At the top corner of a model boat's jib, a halyard pulls on an eyelet and stretches the luff. The bare cloth would tear there, so it gets a reinforcement on each face.

Measured from the middle of the luff's wire, which lies 1.05 mm behind the front edge of the fold, and down from the head:

- The sail is 0.35 mm cloth, 14 mm wide at the head and 18.5 mm wide 20 mm further down.
- The luff's hem takes up the first 4 mm and must stay free to turn on its wire.
- The eyelet's centre is 9.5 mm from the wire's middle and 8 mm down. Its barrel is 3.4 mm, its rim 6 mm, and it can grip a stack of about 1 mm.
- Halyard pull: up to 20 N, along the luff.
- The sail must still fold and take its curve just below.

Sun and rain; two pieces for each boat, one boat a year.

With 20 N on a 3.4 mm barrel, a single layer of cloth would bear 20 / (3.4 × 0.35) = 17 MPa. A patch on each face makes three layers, and that falls to 5.6 MPa. I use the sail's own 0.35 mm cloth: the stack is then 1.05 mm, which the eyelet grips, and all layers stretch alike. A laser cuts the patch, and it is sewn on.

It starts 4.5 mm from the wire's middle, just behind the hem, so the luff still turns on its wire. At the head it ends flush with the sail's 14 mm. Lower down it widens to 18 mm and stays just inside the leech.

The pull runs along the luff, so the patch is longest there: 24 mm, against 20 at the leech. The lower edge is slanted but straight, and both patches end on it, so three layers drop to one along a single line. The cloth can crease there: roll the sail, or fold it a few millimetres lower.

The part in CadQuery (millimetres):

```python
"""Head patch."""

import cadquery as cq

CLOTH = 0.35
JIB_HEAD_W = 14
EYELET_HOLE = 3.4
HEAD_EYELET = (9.5, -8)
PATCH_FROM = 4.5


result = (
    cq.Workplane("XY")
    .polyline([(PATCH_FROM, -24), (JIB_HEAD_W + 4, -20), (JIB_HEAD_W, 0), (PATCH_FROM, 0)])
    .close()
    .pushPoints([HEAD_EYELET])
    .circle(EYELET_HOLE / 2)
    .extrude(CLOTH)
)
```
